The robot's belly needs a raised centre ornament, a pointed shield that stands out from the armour around it. It carries no load beyond the knocks a toy gets.

It lies on the flat front of an ABS belly plate, 3 mm thick. The plate has two 3.1 mm through holes on the centre line, 14 mm apart. Take the lower one as zero. The plate's bottom edge is 8 mm below it, and the shield may hang past that edge. A belt buckle comes down to 23 mm above it. In the folded toy the belly faces down over the caster's mount, so keep within 10 mm of the plate's face. We make 50,000 toys a year, with one shield in each.

An ornament with no load only has to look right and stay on, so it is a small ABS moulding in red. Coloured plastic sets it off from the plate without spraying.

The outline is 20 mm wide and 37 mm tall. It runs from 16 mm below the lower hole to 21 mm above, which leaves 2 mm under the buckle. The body is 3 mm thick with sides sloped at 20°, and a narrower panel adds 1.2 mm. The total of 4.2 mm stays well inside the 10 mm limit. The slopes catch the light and release the part from the mould.

Two 3 mm pegs, 2.8 mm long, fit the plate's holes without coming through its back. They are cemented, and two of them stop the shield from turning.

The model, in FreeCAD:

```python
"""Belt shield, drawn in its place on the robot: x is the robot's left and z points up. The plate's lower hole, the brief's zero, is at x = 0, z = 168.
The plate's face is at y = -6; the shield stands out from it toward -y, and its pegs point to +y."""

import FreeCAD as App
import Part
from FreeCAD import Vector
from math import radians, tan

PEG = 3
PEG_L = 2.8
BELLY_Y = -3
BELLY_T = 3
BELT_SHIELD, BELT_PEGS = [(0, 152), (7.5, 161), (8, 172), (10, 183), (6, 189)], [(0, 168), (0, 182)]


def flipped(outline):
    return [(-x, z) for x, z in outline[::-1]]


def whole(half):
    """A symmetric outline from its left half."""
    return half + flipped([corner for corner in half if corner[0]])


def sketch(level, outline, inset=0):
    """The outline at y = level, drawn in by inset."""
    spots = [Vector(x, level, z) for x, z in outline]
    corners = []
    for k, spot in enumerate(spots):
        into = (spot - spots[k - 1]).normalize()
        out = (spots[(k + 1) % len(spots)] - spot).normalize()
        inward = Vector(0, -1, 0).cross(into + out) * (1 / (1 + into.dot(out)))
        corners.append(spot + inward * inset)
    return Part.makePolygon(corners + corners[:1])


def pad(outline, start, end, angle):
    """The outline extruded from start to end, narrowing by the draft angle on its way."""
    inset = abs(end - start) * tan(radians(angle))
    return Part.makeLoft([sketch(start, outline), sketch(end, outline, inset)], True, True)


face = BELLY_Y - BELLY_T
shield = pad(whole(BELT_SHIELD), face, face - 3, angle=20)
rib = pad(whole([(0, 160), (4.6, 165), (5, 187.5)]), face - 3, face - 4.2, angle=30)
pegs = [Part.makeCylinder(PEG / 2, PEG_L, Vector(x, face, z), Vector(0, 1, 0)) for x, z in BELT_PEGS]

result = shield.multiFuse([rib] + pegs).removeSplitter()
Part.show(result)
```
